Please design the side plate of a machine's foot. Two of them, joined by a base plate and a top plate, form a beam that carries a column between two levelling studs.

Measure from the floor and from the foot's middle. The studs stand at 450 mm each way. The base plate is 990 mm long, lies between the side plates at a height of 40 to 52 mm, and is welded to them. The top plate is 340 mm long, centred, with its underside at 146 mm; it rests on both side plates. Floor pads below reach up to 16 mm.

The column brings 7 kN, which may bear wholly at 125 mm from the middle. People walk past the foot, and fitters reach the stud nuts from above. We build 960 of these plates a year.

The plate is a beam on two studs, so it should be deep in the middle and may be low at the ends. It runs from 36 mm above the floor, 4 mm below the base plate, to the top plate's underside: 110 mm deep over the middle 340 mm. From there it slopes to 48 mm at the ends, which keeps the stud nuts easy to reach.

With 7 kN at 125 mm off the middle, the nearer stud carries 7 x 575 / 900 = 4.5 kN. Its moment at the load is 4.5 x 325 = 1,450 N m. Two plates 10 mm thick have a section modulus of 2 x 10 x 110² / 6 = 40,300 mm³, so the stress is 36 MPa, even without the base plate's help. S235 has ample room.

The outline is one laser cut. Both faces' edges get a 0.4 mm chamfer, because hands and shins meet them.

The part in build123d (millimetres):

```python
"""Foot cheek, drawn lying flat: x runs along the foot from its middle, y points up from the plate's lower edge, which is 36 above the floor."""

from build123d import *

EDGE_BREAK = 0.4
PORTAL_Z = 170
FOOT_L = 990
FLANGE_L, FLANGE_T, CHEEK_T = 340, 12, 10
CHEEK_Z = 36
CHEEK_END_H = 48
CHEEK_TOP = PORTAL_Z - 2 * FLANGE_T

with BuildPart() as cheek:
    with BuildSketch():
        half = [(FOOT_L / 2, 0), (FOOT_L / 2, CHEEK_END_H), (FLANGE_L / 2, CHEEK_TOP - CHEEK_Z)]
        Polygon(*half, *[(-x, y) for x, y in half[::-1]], align=None)
    extrude(amount=CHEEK_T)
    chamfer(cheek.edges().filter_by(Plane.XY), EDGE_BREAK)

result = cheek.part
```
